This part forms the front and left walls around a doner machine's fat pan, and a loose drip rim rests on it. Measure from the outer front left corner at counter level: x right, y back, z up. The right side is a 4 mm plate with its outer face at x = 376, and a back plate ends at y = 340. Two drawer runners butt against the left wall at y = 52 to 72 and 242 to 262, up to z = 108. From x = 34 on, the rim's underside passes the front face at z = 185.2, rising outward at 24°. It passes the left face at z = 208.7, rising at 26°, and this left slope also covers the front wall's first 34 mm. A spring catch needs two M3 screws at x = 183 and 193, z = 160. Someone may lean down on the front with 200 N. It gets hot fat and daily washing; 150 a year.

Two walls that meet at a corner are one strip of sheet with one bend, so I laser-cut and fold 1.5 mm 304. That leaves no seam at the front left corner, and it needs no tool of its own.

The walls start at z = 85, which gives the runners 23 mm of wall to weld to. Their tops differ because the rim slopes: 184.5 in front and 208.0 on the left, so that each wall's inner edge touches the rim's underside. The front wall's first 34 mm miss it: there the rim's left slope stands 8 to 22 mm above the wall, and the gap stays open under the overhang. Within 5 mm of the corner both drop to 172.9, clear of the bend, and the gap grows to 36 mm. The front wall's last 5 mm on the right drop to 172.9 too, 12 mm under the rim.

The front wall works as an upright beam. With 88 mm of full-length height, 200 N in the middle of 376 mm gives 18.8 N m / 1,936 mm³ = 10 MPa. Two 3.4 mm holes take the catch. Long cut edges are broken by 0.25 mm, since hands reach them.

The model, in CadQuery:

```python
"""Tray box. Its outer front left corner at counter level lies at x = -200, y = -389, z = 0."""

import math
import cadquery as cq

SKIN = 1.5
CLEAR = {3: 3.4}
EDGE_BREAK = 0.25
RELIEF_EDGE = 20
BOX_L = -200
BOX_R = 176
BOX_FRONT = -389
BOX_LOW = 85
BOX_BACK = -49
BOX_SIDE_T = 4
LID_Z = 172
LID_L = -163
LID_R = 165
LID_FRONT = -353
RIM_Z = 222
RIM_L = -224
RIM_R = 241
RIM_FRONT = -467
RIM_KNEE = 194
WELL_L, WELL_R, WELL_FRONT = LID_L - 3, LID_R + 3, LID_FRONT - 3
LATCH_AT = (-12, 160)


def brushed(blank):
    """A cut piece with its square edges broken on both faces; round holes and the short edges at bend reliefs are only deburred."""
    return (
        blank.edges("%LINE")
        .filter(lambda e: e.Length() > RELIEF_EDGE)
        # the upright lines where the bend meets the flat walls are not square edges
        .filter(lambda e: e.Center().x > BOX_L + 4 or e.Center().y > BOX_FRONT + 4)
        .chamfer(EDGE_BREAK)
    )


RIM_FRONT_RUN = math.hypot(WELL_FRONT - RIM_FRONT, RIM_Z - LID_Z)
RIM_RIGHT_RUN = math.hypot(RIM_R - WELL_R, RIM_Z - LID_Z)
RIM_LEFT_RUN = math.hypot(WELL_L - RIM_L, RIM_Z - RIM_KNEE)
FRONT_WALL_TOP = LID_Z + ((WELL_FRONT - BOX_FRONT - SKIN) * (RIM_Z - LID_Z) - SKIN * RIM_FRONT_RUN) / (WELL_FRONT - RIM_FRONT)
RIGHT_WALL_TOP = LID_Z + ((BOX_R - BOX_SIDE_T - WELL_R) * (RIM_Z - LID_Z) - SKIN * RIM_RIGHT_RUN) / (RIM_R - WELL_R)
LEFT_WALL_TOP = RIM_KNEE + ((WELL_L - BOX_L - SKIN) * (RIM_Z - RIM_KNEE) - SKIN * RIM_LEFT_RUN) / (WELL_L - RIM_L)


def tray_box_blank():
    # left and front walls, folded with an inside radius of one skin
    walls = (
        cq.Workplane("XY", origin=(0, 0, BOX_LOW))
        .moveTo(BOX_L, BOX_BACK)
        .lineTo(BOX_L, BOX_FRONT + 2 * SKIN)
        .tangentArcPoint((BOX_L + 2 * SKIN, BOX_FRONT), relative=False)
        .lineTo(BOX_R, BOX_FRONT)
        .lineTo(BOX_R, BOX_FRONT + SKIN)
        .lineTo(BOX_L + 2 * SKIN, BOX_FRONT + SKIN)
        .tangentArcPoint((BOX_L + SKIN, BOX_FRONT + 2 * SKIN), relative=False)
        .lineTo(BOX_L + SKIN, BOX_BACK)
        .close()
        .extrude(RIGHT_WALL_TOP - BOX_LOW)
    )
    front_top = (
        cq.Workplane("XY")
        .box(BOX_R - BOX_L - 10, SKIN, FRONT_WALL_TOP - RIGHT_WALL_TOP, centered=False)
        .translate((BOX_L + 5, BOX_FRONT, RIGHT_WALL_TOP))
    )
    left_top = (
        cq.Workplane("XY")
        .box(SKIN, BOX_BACK - BOX_FRONT - 5, LEFT_WALL_TOP - RIGHT_WALL_TOP, centered=False)
        .translate((BOX_L, BOX_FRONT + 5, RIGHT_WALL_TOP))
    )
    latch_holes = (
        cq.Workplane("XZ", origin=(LATCH_AT[0], BOX_FRONT, LATCH_AT[1]))
        .rarray(10, 1, 2, 1)
        .circle(CLEAR[3] / 2)
        .extrude(-SKIN)
    )
    return walls.union(front_top).union(left_top).cut(latch_holes)


result = brushed(tray_box_blank())
```
